To reset a robot's flange axis, a fitter pushes a 5 mm pin by hand through a fixed piece into a hole in the turning flange. We need that fixed piece, 300 a year. It hangs under a flat, downward-facing ring of 204 mm outside diameter, which has two M5 threads, 12 deep, side by side 16 apart at a radius of 95 from the turning axis. The pin points at that axis, midway between the threads and 40 below the ring. Turning parts reach a radius of 86 down to 46 below the ring, and 87 further down. The pin puts no real load on it, but its position must not shift when the piece is knocked or splashed.

The only accurate feature is the pin's hole, so this is a plain milled block of C45, 14 x 26 x 46 mm, with a 5 mm hole reamed straight through its 14 mm thickness. That length guides the pin toward the axis.

Centred on a radius of 95, the block's inner face lies at 88, 2 mm clear of the turning parts, and its outer face is flush with the ring at 102. It ends 6 mm below the pin's centre.

Two M5 screws run the full height from below, one on each side of the pin, with 2.75 mm of metal between hole and hole. Screws 55 long reach 9 mm into the ring. Blackening is too thin to fill the reamed hole, but it keeps rust off only while it holds oil. So the block is oiled after blackening, and the fitter oils it and its hole again at each service of the robot and after each use of the pin, since years can pass between two uses.

CAD program (CadQuery, mm):

```python
"""Zero mark. z = 0 lies on the ring's face, and the turning axis runs parallel to z at x = 95; the pin enters from -x."""

import cadquery as cq

CLEAR = {3: 3.4, 4: 4.5, 5: 5.5, 6: 6.6, 8: 9, 10: 11, 12: 13.5, 16: 17.5}                   # ISO 273 medium

MARK_PITCH = 16
MARK_PIN = (5, 40)
MARK_SIZE = (14, 26, 46)

mark = cq.Workplane("XY", origin=(0, 0, -MARK_SIZE[2])).box(*MARK_SIZE, centered=(True, True, False))

# screws
mark = (
    mark.faces("<Z").workplane(origin=(0, 0, 0))
    .pushPoints([(0, MARK_PITCH / 2), (0, -MARK_PITCH / 2)])
    .hole(CLEAR[5])
)

# mastering hole
mark = mark.faces("<X").workplane(origin=(0, 0, -MARK_PIN[1])).hole(MARK_PIN[0])
mark = mark.faces("<X").edges("%CIRCLE").chamfer(0.5)

result = mark
```
